- Job: the middle section of a small servo motor's body. It holds the stator, takes its heat and joins two end shields.
- Datum: centre of the rear end face, z forward, y up. The front joint face is at z = 50 mm.
- Stator: steel, 50.10 mm diameter, from z = 9.4 to 39.4. It must stay gripped at 125 °C under 2 Nm. A 2.1 mm keyway runs along its back at −y.
- Shield spigots, each 4.2 mm long with an O-ring: 48.98 mm at the rear, 49.98 mm at the front. Each shield has a 2.1 mm alignment hole at (24.8, −11.3).
- Four M3 tie screws run right through at (±14.6, ±23.6).
- M5 mounting screws with 8.5 mm heads lie at (±22.3, ±22.3), alongside the body.
- Liquid resin is cast round the stator and must stay off the rear spigot's seat.
- Room: 62 mm square. Spray outside. 5,000 a year.

The section is the same along its length apart from the bore, so it is extruded in 6063-T6, tie-screw holes included, then sawn, bored and painted black outside.

The stator seat is 50 H7. Heating to 180 °C opens it by 160 × 23e-6 × 50 = 0.18 mm, enough for the 50.10 mm stator. At 125 °C, even the largest bore keeps about 0.017 mm of grip. The rear bore stays at 49 mm, which makes a 0.5 mm shoulder at z = 9.4.

Corner notches with a 5 mm radius clear the M5 heads. They leave 1.8 mm of wall, against 2.5 mm at the flats; 1.05 mm remains between tie holes and seat. Shrink stress at the notches needs a test.

Reamed 2 mm holes in both ends take dowels for the shields. A 2.05 mm cross hole at the bottom takes a pin for the stator's keyway. A groove 0.4 mm deep catches resin before the rear seat. The sides are stepped by 1.3 mm beside the notches.

The part in CadQuery (millimetres):

```python
"""Stator housing."""

import math
import cadquery as cq

FRAME = 55
HOUSING_L = 50
NOTCH, NOTCH_R = 17.5, 5  # corner notches for the heads of the fixing screws
FLAT, STEP, RIB_R = 15.5, 1.3, 0.6  # the stator housing's flats and the steps beside them
LEAD_IN = 0.4
CLEAR = {2: 2.4, 2.5: 2.7, 3: 3.4, 4: 4.5}
TIE_SCREWS = [(x, y) for x in (-14.6, 14.6) for y in (-23.6, 23.6)]
DOWEL_D = 2
DOWEL_DEEP = 3.6
DOWEL_AT = (24.8, -11.3)
DOWEL_PLAY = 0.1
STATOR_D = 50
REAR_BORE = 49
STACK_L = 30
STACK_FROM = 9.4
STATOR_PIN_AT = STACK_FROM + STACK_L - 3
RESIN_TRAP = (4.6, 1.5, 0.4)  # a groove between the resin and the rear spigot's seat: from, wide, deep


def tan(angle):
    return math.tan(math.radians(angle))


def turned(*points):
    """A solid turned about the z axis, from (radius, z) points."""
    return cq.Workplane("XZ").polyline(points).close().revolve(360, (0, 0, 0), (0, 1, 0))


def drilled(d, depth):
    """What a drill takes out, from z = 0 down."""
    return turned((0, 0), (d / 2, 0), (d / 2, -depth), (0, -depth - d / 2 * tan(20)))


def housing_blank():
    """The stator housing's extruded section."""
    notches = (
        cq.Workplane("XY")
        .rarray(2 * NOTCH + 20, 2 * NOTCH + 20, 2, 2)
        .rect(20, 20)
        .extrude(HOUSING_L)
        .edges("|Z")
        .fillet(NOTCH_R)
    )
    return (
        cq.Workplane("XY")
        .rect(2 * FLAT, FRAME)
        .extrude(HOUSING_L)
        .union(cq.Workplane("XY").rect(FRAME, 2 * FLAT).extrude(HOUSING_L))
        .union(cq.Workplane("XY").rect(FRAME - 2 * STEP, FRAME - 2 * STEP).extrude(HOUSING_L))
        .cut(notches)
        .edges("|Z")
        .filter(lambda e: max(abs(e.Center().x), abs(e.Center().y)) > NOTCH + NOTCH_R + 1)
        .fillet(RIB_R)
        .cut(cq.Workplane("XY").pushPoints(TIE_SCREWS).circle(CLEAR[3] / 2).extrude(HOUSING_L))
    )


front, rear = STATOR_D / 2, REAR_BORE / 2

# the stator's seat and shoulder
bore = turned((0, 0), (rear + LEAD_IN, 0), (rear, 2 * LEAD_IN), (rear, STACK_FROM), (front, STACK_FROM),
              (front, HOUSING_L - 2 * LEAD_IN), (front + LEAD_IN, HOUSING_L), (0, HOUSING_L))
resin_trap = cq.Workplane("XY", origin=(0, 0, RESIN_TRAP[0])).circle(rear + RESIN_TRAP[2]).extrude(RESIN_TRAP[1])

# reamed holes for the dowels that clock the shields, and the hole that the stator's pin is sealed into
dowel_hole = drilled(DOWEL_D, DOWEL_DEEP)
pin_hole = (
    cq.Workplane("XZ", origin=(0, -FRAME / 2, STATOR_PIN_AT))
    .circle((DOWEL_D + DOWEL_PLAY / 2) / 2)
    .extrude(-DOWEL_DEEP)
)

result = (
    housing_blank()
    .cut(bore)
    .cut(resin_trap)
    .cut(dowel_hole.rotate((0, 0, 0), (1, 0, 0), 180).translate((*DOWEL_AT, 0)))
    .cut(dowel_hole.translate((*DOWEL_AT, HOUSING_L)))
    .cut(pin_hole)
)
```
